When an electric cylinder runs past its home position, its ball nut would land on a rubber buffer with six screw heads first. We want a ring under the nut that gives the buffer a flat face.

The datum is the underside of the nut's flange, which is 48 mm across and 10 thick. The six screws are low-head M5 x 20, with heads 8.5 mm across and 3.5 high. They stand on a 38 mm circle at 0, 45, 135, 180, 225 and 315°. They pass through your ring and the flange into the piston, and need at least 8 mm of thread there. In a pull each carries 670 N.

The 16 mm screw turns in the middle, and the barrel's bore is 50 mm. The buffer measures 42 mm outside and 22 inside, and is pressed with 4 kN. 600 rings a year, please.

The thickness comes from the screws. The ring is 5 mm thick and the heads are sunk 3.6, so they end 0.1 mm below the striking face. That leaves 1.4 mm of metal under each head. Of the 20 mm of screw, 20 - 1.4 - 10 = 8.6 mm reaches the piston.

The outside is 49 mm, 0.5 mm clear of the barrel all round. It leaves 1 mm of wall outside the 9 mm counterbores. The 18 mm hole clears the screw by 1 mm.

Aluminium 6061-T6 is strong enough: 4,000 N on the buffer's 1,005 mm² is about 4 MPa, a little more where the counterbores open. The ring is turned from bar and faced parallel, because it is clamped between the screw heads and the nut's flange. The counterbores are milled afterwards.

The part in FreeCAD (millimetres):

```python
"""Striker ring. Its striking face is at z = 0, and the underside of the nut's flange at z = 5."""

import math
import FreeCAD as App
import Part
from FreeCAD import Vector

CLEAR = {3: 3.4, 4: 4.5, 5: 5.5, 8: 9, 16: 17}  # clearance holes
TIE_BORE = 9
SCREW_HOLE = 18  # the 16 mm screw turns in it
NUT_PCD = 38
NUT_HOLES = [(NUT_PCD / 2 * math.cos(math.radians(a)), NUT_PCD / 2 * math.sin(math.radians(a))) for a in (0, 45, 135, 180, 225, 315)]
STRIKER_T = 5
STRIKER_SINK = 3.6
PISTON_D = 49


def ring(outside, inside, height):
    return Part.makeCylinder(outside / 2, height).cut(Part.makeCylinder(inside / 2, height))


striker = ring(PISTON_D, SCREW_HOLE, STRIKER_T)
for x, y in NUT_HOLES:
    striker = striker.cut(Part.makeCylinder(CLEAR[5] / 2, STRIKER_T, Vector(x, y, 0)))
    striker = striker.cut(Part.makeCylinder(TIE_BORE / 2, STRIKER_SINK, Vector(x, y, 0)))

result = striker
Part.show(result)
```
